This cover closes the gear pocket in one arm of a robot's wrist and also carries the middle gear of three. The arm's flat rim is 15 mm wide, and its outer edge wraps two circles of 104 and 74 mm radius, 170 mm apart; the outer gears turn on those two centres and the middle one exactly halfway, on a pin whose bearing is centred 12 mm inside the cover's inner face. Peak torque on each outer gear is 24 Nm at a 37.5 mm pitch radius; the pocket holds oil and needs a filling point, wood dust settles outside, and 120 covers are made a year.

The middle gear is pushed at both meshes in the same direction: 2 × 24/0.0375 = 1.3 kN, 12 mm from the cover. This is a bearing support as well as a lid, so it is a 10 mm plate of 6061-T6 and not sheet.

The pin is pressed into a reamed 17 mm hole, 85 mm from each outer gear's axis. Its place sets both meshes, so two 5 mm dowels locate the cover. The screws alone leave it 0.25 mm of play each way, enough to use up a mesh's backlash, so the pin's hole is first set 85 mm from both gear axes. The dowel holes are then reamed through cover and arm together, and the two stay a pair.

Nine M5 screws follow the middle of the rim and press the joint, which is laid in sealant. The full 10 mm carries a taper plug, M16 × 1.5, for the oil.

The outline follows the rim. All else is milled from one side in one set-up, with a 2.5 mm chamfer on the outer edge, then painted.

CAD program (build123d, mm):

```python
"""Far cover."""

import math
from dataclasses import dataclass
from build123d import *

CLEAR = {3: 3.4, 4: 4.5, 5: 5.5, 6: 6.6, 8: 9, 10: 11, 12: 13.5, 16: 17.5, 20: 22, 24: 25}
HEAD = {3: 5.5, 4: 7, 5: 8.5, 6: 10, 8: 13, 10: 16, 12: 18, 16: 24, 20: 30}   # ISO 4762 heads
PLUG = (16, 1.5, 10)                  # oil plug DIN 906: thread, pitch, length; its taper seals without a spot face
GAUGE = (10, 1, 15.5)                 # zeroing cartridge: thread, pitch, from its seat to the tip of its pin at rest


@dataclass(frozen=True)
class Holes:
    """A pattern of holes in a face; the plane's z points out of the metal. A tapped hole has a pitch, and depth is its thread."""
    plane: Plane
    at: tuple
    d: float
    depth: float
    pitch: float = 0
    through: bool = False
    sink: tuple = (0, 0)              # counterbore: diameter, depth
    reamed: bool = False
    pointed: bool = False             # the drill's point is drawn, where it breaks out

    @property
    def drill(self):
        return round((self.d - self.pitch) * 20 + 0.1) / 20

    @property
    def drilled(self):
        return self.depth + (0 if self.through else 3 * self.pitch)

    @property
    def places(self):
        return [self.plane.location * Pos(u, v) for u, v in self.at]


def polar(r, angle):
    return (r * math.cos(math.radians(angle)), r * math.sin(math.radians(angle)))


def cleared(plane, at, m, depth, sunk=0):
    return Holes(plane, tuple(at), CLEAR[m], depth, through=True, sink=(HEAD[m] + 2, sunk) if sunk else (0, 0))


def oil_hole(plane, length=0.0, d=10, sunk=2):
    """The thread of an oil plug, and the passage behind it; without a length the thread runs through a wall as thick as the plug."""
    if not length:
        return [Holes(plane, ((0, 0),), PLUG[0], PLUG[2], PLUG[1], True)]
    return [Holes(plane, ((0, 0),), PLUG[0], sunk + PLUG[2] + 2, PLUG[1]), Holes(plane, ((0, 0),), d, length, pointed=True)]


def gauge_hole(plane, wall):
    return Holes(plane, ((0, 0),), GAUGE[0], wall, GAUGE[1], True)


def facing(way, x=0.0, y=0.0, z=0.0):
    """The plane through a point that looks along an axis; its own x is the part's x, or y on an end face."""
    out = Vector(*[(1 if way[0] == "+" else -1) * (way[1] == c) for c in "XYZ"])
    return Plane((x, y, z), x_dir=(0, 1, 0) if way[1] == "X" else (1, 0, 0), z_dir=out)


def spun(profile, plane=Plane.XY):
    """The solid that a closed (radius, height) outline sweeps about the plane's z."""
    points = [p for k, p in enumerate(profile) if p != profile[k - 1]]
    return Solid.revolve(Face(Wire.make_polygon([(r, 0, z) for r, z in points])), 360, Axis.Z).moved(plane.location)


def drill(*patterns):
    """Feature: hole patterns."""
    tools = []
    for h in patterns:
        rim, floor = h.sink[0] / 2 or h.d / 2, -h.sink[1]
        outline = [(0, 0), (rim, 0), (rim, floor), (h.d / 2, floor), (h.d / 2, -h.depth)]
        if h.drilled > h.depth:
            outline += [(h.drill / 2, -h.depth), (h.drill / 2, -h.drilled)]
        tool = spun(outline + [(0, -h.drilled - 0.3 * h.d * h.pointed)])
        tools += [tool.moved(place) for place in h.places]
    add(tools, mode=Mode.SUBTRACT)


def wrap(circles):
    """The face inside a band drawn round circles (x, y, radius), which are listed anticlockwise."""
    runs = []
    for (x0, y0, r0), (x1, y1, r1) in zip(circles, circles[1:] + circles[:1]):
        angle = math.degrees(math.atan2(y1 - y0, x1 - x0) - math.acos((r0 - r1) / math.hypot(x1 - x0, y1 - y0)))
        runs.append((Vector(x0, y0) + polar(r0, angle), Vector(x1, y1) + polar(r1, angle)))
    edges = []
    for (a, b), (c, _) in zip(runs, runs[1:] + runs[:1]):
        edges += [Edge.make_line(a, b), Edge.make_tangent_arc(b, b - a, c)]
    return Face(Wire(edges))


SPUR_MODULE = 2.5
SPUR_TEETH = 30
IDLER_TEETH = 38
CROSS = SPUR_MODULE * (SPUR_TEETH + IDLER_TEETH)                           # between the two outer gears' axes
FORK_BACK = -246
COVER_T = 10
IDLER_STUD = 17                       # through the cover, with a circlip outside
FAR_LEG = [(0, 0, 104), (-CROSS, 0, 74)]
NEAR_LEG = [(0, 0, 60), (-CROSS / 2, 0, 70), (-CROSS, 0, 60), (-CROSS / 2, 0, 70)]
NEAR_RIM = ((*polar(52, 0),), *[p for s in (1, -1) for p in ((14, s * 50), (-CROSS / 2, s * 62.5), (-CROSS - 14, s * 50))], (-CROSS - 52, 0))
FAR_RIM = (polar(96.5, 0), *[p for s in (1, -1) for p in (polar(96.5, s * 55), (-52, s * 88.5), (-128, s * 75), (-CROSS - 40, s * 53))])
NEAR_DOWELS, FAR_DOWELS = ((-42, 57.5), (-128, -57.5)), ((-90, 82), (-90, -82))
COVER_TAIL = (FORK_BACK - 22, 0, 14)  # only on the near cover, which closes the wrist's other arm: a tail for a zeroing cartridge
COVERS = dict(near=([*NEAR_LEG[:3], COVER_TAIL, *NEAR_LEG[2:]], NEAR_RIM, NEAR_DOWELS), far=(FAR_LEG, FAR_RIM, FAR_DOWELS))
COVER_OIL, A4_GAUGE = oil_hole(facing("+Z", -0.75 * CROSS, 36, COVER_T)), gauge_hole(facing("+Z", *COVER_TAIL[:2], COVER_T), COVER_T)


def leg(circles, plane, inside=0.0):
    return wrap([(x, y, r - inside) for x, y, r in circles]).moved(plane.location)


def cover_holes(side):
    _, screws, dowels = COVERS[side]
    top = Plane.XY.offset(COVER_T)
    return [cleared(top, screws, 5, COVER_T), Holes(top, dowels, 5, COVER_T, through=True, reamed=True), Holes(top, ((-CROSS / 2, 0),), IDLER_STUD, COVER_T, through=True, reamed=True),
            *COVER_OIL, *[A4_GAUGE] * (side == "near")]


side = "far"

with BuildPart() as cover:
    extrude(leg(COVERS[side][0], Plane.XY), amount=COVER_T, dir=(0, 0, 1))
    chamfer(cover.faces().sort_by(Axis.Z)[-1].edges(), 2.5)
    drill(*cover_holes(side))

result = cover.part
```
